Bottles change from one conveyor belt to a parallel one, and this guide bounds their slanting path on the front side. The datum is the point where its sliding face would meet the face of the second belt's guide, x upstream and y toward the first belt. The path slants at 20 degrees, parallel to the opposite guide. At the second belt it lies on that guide's face, y 0, where M5 screws at x 57 and 75 enter it by 13 mm. At the first belt it lies behind another guide, whose back is at y 92 from x 282 onward; M5 screws at x 317 and 417 enter by 10 mm. That guide is a 10 mm HDPE strip too, and its nearest post holds it at x 467. Both guides are 30 mm high. A turning queue presses with about 17 N. Bottles must not catch on any edge, and 40 guides are needed a year.

Polyethylene bottles slide well on HDPE. The guide needs a thick foot at one end and a thin strip at the other, so I rout it from 30 mm plate rather than bend a strip.

The strip is 10 mm thick. The guide that it laps is as thin, so its free length runs from the foot to that guide's post, about 385 mm. This gives 17 x 385³ / (48 x 900 x 2,500) = 9 mm under the queue if both ends could hinge. As the foot is clamped, it is 7 x 17 x 385³ / (768 x 900 x 2,500) = 4 mm, and the doubled lap makes it less. That widens the path a little, but turns no edge toward the bottles.

At the second belt it ends in a wedge from x 9 to 92. There the body is deep enough for two M5 threads of 14 mm, whose holes stop about 3 mm short of the sliding face. At the other end two threads pass right through the 10 mm lap.

Both joints step away from the bottles as they travel: 10 mm where the other guide ends, and 3.3 mm at the wedge's blunt tip. Inside corners have a 7 mm radius for the cutter.

The model, in FreeCAD:

```python
"""Crossing guide. It laps the guide of the first belt (the feed) from outside, and slants across to the front guide of the second (the infeed), whose face lies on y = 0.

The brief's datum lies at x = 1103 here, and z = 0 at half the guide's height."""

import math
import FreeCAD as App
import Part
from FreeCAD import Vector

BACK = Vector(0, 1, 0)
FRONT = Vector(0, -1, 0)
COARSE = {3: 0.5, 4: 0.7, 5: 0.8, 6: 1, 8: 1.25, 10: 1.5, 12: 1.75, 16: 2}  # ISO 261 pitches
PLATE = 12
CORNER = 7
LANE_Y = 250
INFEED = 90
FRONT_GUIDE_H = 30
GUIDE_T = 10
FEED_Y = LANE_Y + INFEED + PLATE
CROSSING, CROSSING_X = 20, (1103, 1090)  # the guides' slant, and where the front and the rear one meet the infeed's
WEDGE_X, WEDGE_SCREWS = (1112, 1195), (1160, 1178)  # the front one's foot
LAP_END = 1545
LAP_SCREWS = (1420, 1520)


def tap(d, spots, depth, out, blind=False):
    """The cutters of a thread in a face that looks along out; a blind one is drilled three pitches deeper."""
    pitch = COARSE[d]
    core, floor = round(d - pitch + 0.01, 1), depth + 3 * pitch
    cutters = []
    for spot in spots:
        cutter = Part.makeCylinder(d / 2, depth, spot, -out)
        if blind:
            drill = Part.makeCylinder(core / 2, floor, spot, -out)
            point = Part.makeCone(core / 2, 0, 0.3 * core, spot - out * floor, -out)
            cutter = cutter.fuse([drill, point]).removeSplitter()
        cutters.append(cutter)
    return cutters


SLANT = math.tan(math.radians(CROSSING))
MITRE = GUIDE_T * math.tan(math.radians(CROSSING / 2))

start, (tip, heel), far = CROSSING_X[0], WEDGE_X, FEED_Y - LANE_Y - GUIDE_T
knee = start + far / SLANT
rim = [(tip, 0), (heel, 0), (heel, far - GUIDE_T - (knee + MITRE - heel) * SLANT), (knee + MITRE, far - GUIDE_T), (LAP_END, far - GUIDE_T), (LAP_END, far), (knee, far), (tip, (tip - start) * SLANT)]
points = [Vector(x, y, -FRONT_GUIDE_H / 2) for x, y in rim]
strip = Part.Face(Part.makePolygon(points + points[:1])).extrude(Vector(0, 0, FRONT_GUIDE_H))

# the inside corners are rounded for the cutter
inside = [Vector(x, y, 0) for x, y in rim[2:4]]
strip = strip.makeFillet(CORNER, [e for e in strip.Edges if any(e.CenterOfMass.distanceToPoint(p) < 0.01 for p in inside)])

strip = strip.cut(
    tap(5, [Vector(x, far, 0) for x in LAP_SCREWS], GUIDE_T, BACK)
    + tap(5, [Vector(x, 0, 0) for x in WEDGE_SCREWS], 14, FRONT, blind=True)
)

result = strip
Part.show(result)
```
